One of these sits at each end of a toy beetle's drive line and moves the three legs on its side.

Datum: the shaft axis, at the end face of the hub just inside the body wall; mm outward.

- Bearing in the body wall: 3.35 bore, from 0.1 to 1.2.
- Shaft: 1.5 across, a flat 0.5 from its axis, ends at 2.4. The flats at the two ends of the line face opposite ways, and the throws must too.
- Throw: 1.1.
- Two links run on the throw, each 1.3 thick with a 2.95 bore, from 3.1 to 4.4 and from 4.5 to 5.8.
- A leg turns outside them, from 5.9, on a 1.2 steel pin on the throw's axis. The pin is pressed in, reaches back to 3.0, and needs a positive stop there.
- Torque: 1.2 mN·m walking, 5.2 stalled, both ways.
- No glue; 600,000 a year.

Seen from the end, the shaft's flat and the leg's pin touch, because the throw is only 1.1 mm. Side by side they would have no wall between them, so they are stacked: the shaft's bore stops at 2.4 mm, the pin's hole at 3.0, and 0.6 mm of plastic stands between.

From the inside out there are three steps: a 3.2 mm journal for the wall, a 5.8 mm web, and a 2.8 mm peg for the links. The peg leaves 0.8 mm round the pin. At stall it carries 5.2/1.1 = 4.7 N, which is little for that section.

Both bores grip by press fit. The shaft's is a D, 0.05 mm tight, with its flat on the peg's side. The shafts' own flats then set the throws opposite, and one part serves both ends. The pin's hole has three flats that crush, and its floor is the stop.

Moulded acetal runs in the body and in the links without bushes. The mould parts on the web's inner face.

CAD program (CadQuery, mm):

```python
"""Crank. Journal, web and peg; z runs outward from the journal's inner end, and the flat of the bore faces the peg."""

import cadquery as cq

THROW = 1.1  # the legs swing 23 degrees, and the middle ones lift 2.2
PLAY = 0.1
TIGHT = 0.05
LEAD_IN = 0.3
LINK_T = 1.3
INNER_LINK_Y = 13.1  # inner faces of the links and the legs
OUTER_LINK_Y = INNER_LINK_Y + LINK_T + PLAY
LEG_Y = OUTER_LINK_Y + LINK_T + PLAY
HUB_OUT = 2
PIN_D = 1.2
CRANK_PIN_L = 5
PIN_SOCKET_AF = 1.12  # the knurled pins crush three flats of their six-sided holes, and stop on the floors
PIN_Y = LEG_Y + HUB_OUT + PLAY
CRANK_PIN_GRIP = LEG_Y - PLAY - PIN_Y + CRANK_PIN_L
SHAFT_D, SHAFT_END_Y = 1.5, 12.4
SHAFT_FLAT = 0.5  # from the axis: the flats hold the two cranks opposed
HUB_END_Y = 10
JOURNAL_D, WEB_Y = 3.2, 11.4
WEB_D, CRANK_PEG_D = 5.8, 2.8


def lead_in(z, d, way, depth=LEAD_IN):
    """The chamfer at the mouth of a bore; way is 1 if the bore runs up from there."""
    cone = cq.Solid.makeCone(
        d / 2 + depth / 2, d / 2 - depth / 6, depth, cq.Vector(0, 0, z), cq.Vector(0, 0, way)
    )
    return cq.Workplane(obj=cone)


def pin_socket(depth):
    """The blind hole for a leg's pin, down from its mouth at z = 0."""
    # a triangle's corners lie twice as far out as its flats
    crushed = cq.Workplane("XY").transformed(rotate=(0, 0, 30)).polygon(3, 2 * PIN_SOCKET_AF).extrude(-depth)
    clear = cq.Workplane("XY").transformed(rotate=(0, 0, -30)).polygon(3, 2 * (PIN_D + TIGHT)).extrude(-depth)
    return crushed.intersect(clear).union(lead_in(0, PIN_D, -1))


def keyed_bore(mouth, end):
    """A tight D bore for a shaft, between two heights. Its flat faces +x; the lead-in spares the flat. The shaft stops on the bore's floor."""
    way = 1 if end > mouth else -1
    beyond_flat = (
        cq.Workplane("XY")
        .box(SHAFT_D, 2 * SHAFT_D, 3 * abs(end - mouth), centered=(False, True, True))
        .translate((SHAFT_FLAT - TIGHT / 2, 0, mouth))
    )
    return (
        cq.Workplane("XY", origin=(0, 0, mouth))
        .circle((SHAFT_D - TIGHT) / 2)
        .extrude(end - mouth)
        .union(lead_in(mouth, SHAFT_D - TIGHT, way))
        .cut(beyond_flat)
    )


web, face, end = WEB_Y - HUB_END_Y, INNER_LINK_Y - PLAY - HUB_END_Y, LEG_Y - PLAY - HUB_END_Y
crank = (
    cq.Workplane("XY")
    .circle(JOURNAL_D / 2)
    .extrude(web)
    .union(cq.Workplane("XY", origin=(0, 0, web)).circle(WEB_D / 2).extrude(face - web))
    .union(cq.Workplane("XY", origin=(THROW, 0, face)).circle(CRANK_PEG_D / 2).extrude(end - face))
    .faces(">Z")
    .edges()
    .chamfer(0.15)
    .cut(keyed_bore(0, SHAFT_END_Y - HUB_END_Y))
    .cut(pin_socket(CRANK_PIN_GRIP).translate((THROW, 0, end)))
)

result = crank
```
